This part carries a bottling machine's crossbar up and down inside a fixed column, to suit the bottle's height.

- Datum: the column's floor z = 0, on its axis. The column is 31 mm square inside and 238 mm high.
- At its lowest, the part stands on the floor and holds the crossbar's underside at z = 241. The crossbar is 30 mm deep.
- Travel: 150 mm.
- Two hand screws with 6 mm plastic tips clamp it at z = 214, on the front and the right, with about 1250 N each.
- A fixed M8 screw enters from the back at z = 168, to 12 mm from the axis. It must end the upward travel.
- Loads: 300 N down on the axis, or 270 N up at 108 mm in front of it.
- Wet, food-area use; 300 a year.

Square tube slides in the column without turning, and sawn 304 tube needs only one more cut. At 30 mm it has 0.5 mm of play on each side, which the clamp screws take up by pressing it into a corner.

It is 241 mm long, from floor to crossbar. Raised by 150 mm, it still has 88 mm inside the column.

The stop is a slot in the back wall, 10 mm wide, from z = 14 to 174. After 150 mm its lower end meets the M8 screw; at the bottom the screw stays 2 mm clear, so the floor takes the load.

The wall is 3 mm thick, so that the clamp tips don't dent it. The upward load gives 270 x 108 = 29 N m. Where the slot weakens the tube, at the column's mouth, that is about 15 MPa.

CAD program (CadQuery, mm):

```python
"""Slider."""

import cadquery as cq

DECK_Z = 27  # top face, above the bench
SOLE_T = 5
COLUMN_Z = DECK_Z + SOLE_T
LIFT = 150  # travel of the crossbar
LIFT_STOP_Z, LIFT_SLOT_W = 200, 10  # stop screw in the column's back
SLIDER_SIZE, SLIDER_WALL, SLIDER_R = 30, 3, 4.5  # thick walls, which the knobs don't dent
CROSSBAR_Z = 273
SLIDER_L = CROSSBAR_Z - COLUMN_Z  # at its lowest it stands on the column's sole


def box_section(w, h, wall, radius, length):
    outer = cq.Workplane("XY").rect(w, h).extrude(length).edges("|Z").fillet(radius)
    inner = (
        cq.Workplane("XY")
        .rect(w - 2 * wall, h - 2 * wall)
        .extrude(length)
        .edges("|Z")
        .fillet(radius - wall)
    )
    return outer.cut(inner)


LIFT_SLOT_L = LIFT + 10  # the M8 stop screw meets its lower end, and stays 2 clear of the upper one
LIFT_SLOT_Z = LIFT_STOP_Z - 8 / 2 - LIFT + LIFT_SLOT_L / 2 - COLUMN_Z


def lift_slot():
    return (
        cq.Workplane("XZ", origin=(0, SLIDER_SIZE / 2, LIFT_SLOT_Z))
        .slot2D(LIFT_SLOT_L, LIFT_SLOT_W, 90)
        .extrude(SLIDER_WALL + 1)
    )


slider = box_section(SLIDER_SIZE, SLIDER_SIZE, SLIDER_WALL, SLIDER_R, SLIDER_L).cut(lift_slot())

result = slider
```
